This small bracket holds the lower edge of a robot's side cover to a deck above it. The deck is 4 mm aluminium plate, and the bracket hangs from its underside.

Take the deck's underside as the datum. The cover's M4 countersunk screw comes in from the side, 25 mm below it. At that height the cover's inner face is 16 mm outside the deck's edge, and it leans outward by 3.1 degrees as it goes down. The covers are formed plastic and vary, so the bracket must adjust 1.5 mm in and out.

A lidar looks out through a slit whose upper edge is 46 mm below the deck; nothing may hang into it. A visitor's push of 100 N may land on one bracket alone. Indoor use, two per robot, 40 a year.

A strip of 4 mm steel, 16 mm wide and bent once, does this. It is laser cut, tumbled and zinc plated. The thickness follows from the M4 thread in the leg, which then needs no nut behind a closed cover.

The leg leans outward 3.5 degrees with the cover. It ends 8 mm past the screw, 33 mm below the deck, and so stays 13 mm above the slit.

The foot is 45 mm long, since it must first bridge the gap to the deck's edge. Two M4 screws hold it, 24 and 36 mm from the heel. Their holes are slots with 3 mm of travel along the foot, which gives the 1.5 mm each way.

The weakest section is at the nearer slot, where 11.5 mm of width remain: 100 N x 25 mm gives about 81 MPa there, a third of the yield strength.

The model, in build123d:

```python
"""Lower flank tab, drawn upside down: z = 0 is the deck's underside and z points down. The origin is at the heel, and x points to the cover."""

from functools import cache
from math import asin, cos, degrees, exp, floor, radians, sin, tan
from build123d import *

SIDES = (1, -1)  # the robot's left (+x), then its right
WALL = 4  # formed ABS covers
BOND = 0.1  # glue line
CLEAR = {2.5: 2.9, 3: 3.4, 4: 4.5, 5: 5.5, 6: 6.6, 8: 9}  # ISO 273 medium
BELT_Z = 213
HALF_WIDTH, TAPER, FULLNESS = 267, 0.059, 2.6
WIDEST_Y, WIDEST_LEAN = -300, 0.27
BACK_Y, HIP, HIP_HEIGHT = 299, 64, 138
SKIRT_DRAFT = 0.1
DOCK_BACK_Y = 492
DOCK_Z = 42
DOCK_X = 218
DOCK_DRAFT = 5
DOCK_WALL = 3
WING_TIP_Y = 306
WING_TIP_X = (190, 227)
WING_FLARE = 16.5
SKIRT_SCREW_Z, SKIRT_SCREW_Y = 193, (-110, 148, 245, 336)
TAIL_SCREW_Z = 66  # in the middle of the back
FLANK_FIXINGS = ((-190, 249), (4, 1140))
PANEL_FIXINGS = ((126, 436), (73, 1083))
HATCH_FIXINGS = ((29, 474), (102, 1060))
WAIST_FIXINGS = ((250, 261),)
DOCK_SCREW_Y, TOWER_SCREW_Z, WING_SCREW_Z, TOE_FIXING = 474, (240, 472), (70, 155), (345, 59)
SHEET = 2
DECK = 4
BASE = 10
BASE_Z = 31
MIDDLE_Z = 274
SHELF_Z = 453
TOP_Z = 1108
ON_BASE = BASE_Z + BASE
ON_SHELF = SHELF_Z + DECK
ON_TOP = TOP_Z + DECK
TAB_W, TAB_FOOT, TAB_HOLES, TAB_TIP, TAB_SETTING = 16, 45, ((-24, 0), (-36, 0)), 8, 3


def girth(z, inset=0):
    """Half width, y of the widest line, and depth behind it, of the trunk at a height."""
    rise = z - BELT_Z
    widest = WIDEST_Y + WIDEST_LEAN * rise
    return HALF_WIDTH - TAPER * rise - inset, widest, BACK_Y + HIP * exp(-((rise / HIP_HEIGHT) ** 2)) - widest - inset


def side_x(y, z, inset=0):
    """Half the width of the trunk, or of the skirt under it."""
    half, widest, depth = girth(max(z, BELT_Z), inset + SKIRT_DRAFT * max(BELT_Z - z, 0))
    return half * (1 - ((y - widest) / depth) ** FULLNESS) ** (1 / FULLNESS)


def rounded(corners, radii):
    """A polygon with a radius at each corner; 0 leaves it sharp."""
    with BuildSketch() as outline:
        with BuildLine():
            Polyline(*corners, close=True)
        make_face()
        for corner, radius in zip(corners, radii):
            if radius:
                fillet(outline.vertices().sort_by_distance(corner)[0], radius)
    return outline.sketch


def prism(sketch, plane, low, high):
    """A sketch drawn on a plane and extruded between two heights over it."""
    with BuildPart() as solid:
        extrude(plane.offset(low) * sketch, high - low, dir=plane.z_dir)
    return solid.part


def tower_x(y):
    return DOCK_X - (DOCK_BACK_Y - y) * tan(radians(DOCK_DRAFT))


def wing_x(y):
    return WING_TIP_X[1] + (y - WING_TIP_Y) * tan(radians(WING_FLARE))


FAR = 420  # beyond every cover


def facing(point, normal):
    """A place on a cover: z is the normal, x is level."""
    return Plane(point, Vector(0, 0, 1).cross(Vector(normal)), normal)


def both(plane):
    """A place on the left and its twin on the right."""
    return [facing((s * plane.origin.X, plane.origin.Y, plane.origin.Z), (s * plane.z_dir.X, plane.z_dir.Y, plane.z_dir.Z)) for s in SIDES]


def on_side(y, z):
    """The two places on the outside of the trunk or skirt at (y, z)."""
    normal = (1, side_x(y - 0.5, z, WALL) - side_x(y + 0.5, z, WALL), side_x(y, z - 0.5, WALL) - side_x(y, z + 0.5, WALL))
    return both(facing((side_x(y, z, WALL), y, z), normal).offset(WALL))


def on_tail(z):
    return facing((0, BACK_Y + HIP - WALL - SKIRT_DRAFT * (BELT_Z - z), z), (0, 1, -SKIRT_DRAFT)).offset(WALL)


def on_dock(half_width, flare, y, z):
    return both(facing((half_width(y), y, z), (cos(radians(flare)), -sin(radians(flare)), 0)))


STAY_SCREWS = [spot for y in SKIRT_SCREW_Y for spot in on_side(y, SKIRT_SCREW_Z)]
REAR_SKIRT_SCREWS = [on_tail(TAIL_SCREW_Z), *STAY_SCREWS[4:]]
FLANK_SCREWS, PANEL_SCREWS, HATCH_SCREWS, WAIST_SCREWS = ([spot for place in places for spot in on_side(*place)] for places in (FLANK_FIXINGS, PANEL_FIXINGS, HATCH_FIXINGS, WAIST_FIXINGS))
TOWER_SCREWS = [spot for z in TOWER_SCREW_Z for spot in on_dock(tower_x, DOCK_DRAFT, DOCK_SCREW_Y, z)]
WING_SCREWS = [spot for z in WING_SCREW_Z for spot in on_dock(wing_x, WING_FLARE, DOCK_SCREW_Y, z)]
TOE_SCREWS = on_dock(wing_x, WING_FLARE, *TOE_FIXING)


def drill(places, d, depth=FAR):
    with Locations(*places):
        Hole(d / 2, depth)


def bent(corners, thickness=SHEET, radius=None):
    """The section of a bent strip. The corners follow one face, and the metal lies on their left."""
    points = [Vector(corner) for corner in corners]
    runs = [(b - a).normalized() for a, b in zip(points, points[1:])]
    turns = list(zip(runs[:1] + runs, runs + runs[-1:]))
    other_face = [point + Vector(0, 0, 1).cross(a + b) * (thickness / (1 + a.dot(b))) for point, (a, b) in zip(points, turns)]
    near, far = ([0, *[(radius or thickness) + thickness * (hand * a.cross(b).Z > 0) for a, b in turns[1:-1]], 0] for hand in SIDES)
    return rounded(points + other_face[::-1], near + far[::-1])


def level(z):
    return Plane.XY.offset(z)


def turned_over(plane):
    return Plane(plane.origin, plane.x_dir, -plane.z_dir)


def sag(spot, width):
    """How far the trunk's wall curves away from the middle of a flat piece."""
    y, z = spot.origin.Y, spot.origin.Z
    if not spot.origin.X or y > WING_TIP_Y and spot.z_dir.Y < 0:  # the nose, the tail and the dock are flat
        return 0
    a, b, c = (side_x(y - WALL * spot.z_dir.Y + step, z, WALL) for step in (-1, 0, 1))
    return 0.05 + width**2 / 8 * (2 * b - a - c) / (1 + (c - a) ** 2 / 4) ** 1.5


def tab_frame(spot, deck, wall=WALL, splay=0):
    """The place of a tab (its heel on the deck, x toward the cover), the height of its screw and the lean of its leg."""
    inner = spot.offset(-wall - sag(spot, TAB_W)).origin
    height, rise = (inner - deck.origin).dot(deck.z_dir), spot.z_dir.dot(deck.z_dir)
    lean = floor(2 * degrees(asin(rise)) + 0.01) / 2 - splay
    out = (spot.z_dir - deck.z_dir * rise).normalized()
    return Plane(inner + (out * tan(radians(lean)) - deck.z_dir) * height, out, deck.z_dir), round(height, 1), lean


def angle_piece(spot, deck, wall, width, thickness, foot):
    """A foot on the deck, and a leg that is tapped for the cover's screw."""
    _, height, lean = tab_frame(spot, deck, wall)
    slope = tan(radians(lean))
    with BuildPart() as part:
        add(prism(bent([(-foot, 0), (0, 0), (-(height + TAB_TIP) * slope, height + TAB_TIP)], thickness), Plane.XZ, -width / 2, width / 2))
        drill([Plane((-height * slope, 0, height), z_dir=(1, 0, slope))], 4, thickness + 1)
    return part.part


def cover_tab(spots, deck, wall=WALL):
    with BuildPart() as part:
        add(angle_piece(spots[0], deck, wall, TAB_W, DECK, TAB_FOOT))
        with BuildSketch() as slots, Locations(*TAB_HOLES):  # the tab is set to its cover
            SlotCenterToCenter(TAB_SETTING, CLEAR[4])
        extrude(slots.sketch, DECK, mode=Mode.SUBTRACT)
    return part.part


DOCK_BACK = Plane((0, DOCK_BACK_Y - DECK, 0), (1, 0, 0), (0, -1, 0))
TABS = {
    "Tail tab": (REAR_SKIRT_SCREWS[:1], level(ON_BASE), WALL + BOND),
    "Lower flank tab": (FLANK_SCREWS[:2], turned_over(level(MIDDLE_Z))),
    "Waist tab": (WAIST_SCREWS, turned_over(level(MIDDLE_Z))),
    "Apron tab": (PANEL_SCREWS[:2], turned_over(level(SHELF_Z))),
    "Lower hatch tab": (HATCH_SCREWS[:2], level(ON_SHELF)),
    "Upper hatch tab": (HATCH_SCREWS[2:], turned_over(level(TOP_Z))),
    "Panel tab": (PANEL_SCREWS[2:], turned_over(level(TOP_Z))),
    "Upper flank tab": (FLANK_SCREWS[2:], level(ON_TOP)),
    "Tower tab": (TOWER_SCREWS, DOCK_BACK, DOCK_WALL),
    "Wing tab": (WING_SCREWS, DOCK_BACK, DOCK_WALL),
    "Toe tab": (TOE_SCREWS, level(DOCK_Z), DOCK_WALL),
}


@cache
def make_lower_flank_tab():
    return cover_tab(*TABS["Lower flank tab"])


result = make_lower_flank_tab()
```
